This is the main half of a robot vacuum's swinging wheel arm; both sides use it, so 120,000 a year.

Datum: the arm's pivot axis; x toward the axle, z outboard, mm. A flat cover closes the arm at z 2.

- Motor 24.4 across, 31 long, on the pivot axis, face at z 15; two M3 holes 17 apart, nose 6.4.
- Gears 24.7, 33.2 and 36.3 across at x 15, 35.3 and 57.7, up to z 12.8. The first two turn on 2 mm pins.
- Axle 5 at x 57.7, in 5 x 8 x 4 bushes; the cover's is centred at z 0.3.
- Wheel 68 across, centred at z 25.5, hollow inside; its hub's neck, 9.4 across, starts at z 18.4.
- The arm's outer pivot runs in a 27.9 saddle from z 36.5.

The wheel carries 14 N and stalls at 0.5 N m. Hair and dust are everywhere.

Gear centres, motor seat and pivot must agree, so one ABS moulding carries them all.

The gear room has walls near 1.8 mm and a 2 mm floor. It widens toward the axle, where 1.3 mm stays free round the largest gear. Three screws hold the cover.

The motor sits in a sleeve, 30 mm across, whose end steps down to 27.6 mm and is itself the outer pivot. The motor's weight therefore stays on the axis, and no separate pin is needed at that end.

I set the axle's bush close to the wheel, at z 12.7 to 16.7. The 14 N wheel load then puts 14 × 25.2 / 14.4 = 25 N on it, 1.2 MPa in its bore.

A collar round the axle runs out to z 21 and overlaps the hub's neck by 2.6 mm, so hair has no straight way to the bush.

The part in FreeCAD (millimetres):

```python
"""Gear case."""

import FreeCAD as App
import Part
from FreeCAD import Vector
from math import radians, sqrt, tan

THIN = 2.0
DRAFT = 0.6
CLEAR = 3.2
SMALL_PILOT = 1.8
SMALL_BOSS = 4.8
PRESS = 0.02  # a steel pin in ABS
MIDDLE = [(0, 0)]


def lean(height, angle=DRAFT):
    return height * tan(radians(angle))


PINION = 12
WHEEL_STAGES = ((0.5, 48), (0.7, 46), (0.8, 44))  # module, teeth of the wheel
GEAR_XS = [sum(m * (PINION + z) / 2 for m, z in WHEEL_STAGES[: k + 1]) for k in range(3)]
ARM = GEAR_XS[-1]
ARM_X = 92.5
CASE_SMALL, CASE_LARGE, CASE_DEPTH, SLEEVE_D = 15.5, 21.2, 15, 27.6
CASE_SCREWS, MOTOR_SCREWS = ((-12, 0), (45, 18.3), (45, -18.3)), ((0, 8.5), (0, -8.5))
WELL = (89, 129, -69, 41.5)
AXLE_D = 5


def boss(points, d, z0, z1, draft=DRAFT):
    """Round bosses, d across at z0."""
    h, way = abs(z1 - z0), Vector(0, 0, 1 if z1 > z0 else -1)
    if draft:
        return [Part.makeCone(d / 2, d / 2 - lean(h, draft), h, Vector(x, y, z0), way) for x, y in points]
    return [Part.makeCylinder(d / 2, h, Vector(x, y, z0), way) for x, y in points]


def bore(points, d, z0, z1, draft=0):
    return boss(points, d, z0, z1, draft)


def seat(points, d, z0, z1, lead=0.8):
    """A bore that grips, with a lead-in at z0."""
    return (bore(points, d, z0, z1)
            + bore(points, d + 2 * lean(lead, 20), z0, z0 + (lead if z1 > z0 else -lead), 20))


PIN_D = 2


def case_outline(inset, z):
    small, large, knee = CASE_SMALL - inset, CASE_LARGE - inset, 42
    s = (CASE_LARGE - CASE_SMALL) / knee
    c = sqrt(1 - s * s)
    n = sqrt(2 + 2 * c)
    mid_x, mid_y = knee - large * s / n, large * (1 + c) / n  # halfway along the knee's arc

    def arc(*points):
        return Part.Arc(*[Vector(x, y, z) for x, y in points]).toShape()

    def line(a, b):
        return Part.LineSegment(Vector(*a, z), Vector(*b, z)).toShape()

    return Part.Wire([
        arc((-small * s, small * c), (-small, 0), (-small * s, -small * c)),
        line((-small * s, -small * c), (knee - large * s, -large * c)),
        arc((knee - large * s, -large * c), (mid_x, -mid_y), (knee, -large)),
        line((knee, -large), (ARM, -large)),
        arc((ARM, -large), (ARM + large, 0), (ARM, large)),
        line((ARM, large), (knee, large)),
        arc((knee, large), (mid_x, mid_y), (knee - large * s, large * c)),
        line((knee - large * s, large * c), (-small * s, small * c)),
    ])


def pad(inset, z0, z1):
    """The case outline as a solid from z0 to z1; it narrows by the draft as it goes."""
    return Part.makeLoft([case_outline(inset, z0), case_outline(inset + lean(abs(z1 - z0)), z1)], True, True)


GEAR_PINS, AXLE = [(x, 0) for x in GEAR_XS[:2]], [(ARM, 0)]
BUSH_D, BUSH_L, BUSH_ZS, GEAR_PIN_Z = 8, 4, (-1.7, 12.7), -0.3


def make_gear_case():
    floor, shoulder = CASE_DEPTH - THIN, WELL[1] - ARM_X - 0.3
    case = pad(-0.1, CASE_DEPTH, THIN).cut(pad(1.7, THIN, floor))
    case = case.fuse(
        boss(CASE_SCREWS, SMALL_BOSS + 0.2, floor, THIN)
        + boss(MIDDLE, 30, CASE_DEPTH, shoulder)  # motor sleeve, which ends in the outer pivot
        + boss(MIDDLE, SLEEVE_D, shoulder, shoulder + 3)
        + boss(GEAR_PINS, 5, CASE_DEPTH, 17, 0)
        + boss(AXLE, 13.6, CASE_DEPTH, 21)  # its collar keeps hair off the axle
    ).removeSplitter()
    for tool in (
        bore(MIDDLE, 25.1, shoulder + 3, CASE_DEPTH, DRAFT)
        + bore(AXLE, 11, 21, 17.9, DRAFT)
        + bore(AXLE, AXLE_D + 0.6, 17.9, floor)
        + seat(AXLE, BUSH_D - 0.08, floor, BUSH_ZS[1] + BUSH_L)
        + seat(GEAR_PINS, PIN_D - PRESS, floor, GEAR_PIN_Z + 16, 0.4)
        + bore(MIDDLE, 6.5, floor, CASE_DEPTH)
        + bore(MOTOR_SCREWS, CLEAR, floor, CASE_DEPTH)
        + bore(CASE_SCREWS, SMALL_PILOT + 0.05, THIN, floor - 1, DRAFT)
    ):
        case = case.cut(tool)
    return case.removeSplitter()


result = make_gear_case()
Part.show(result)
```
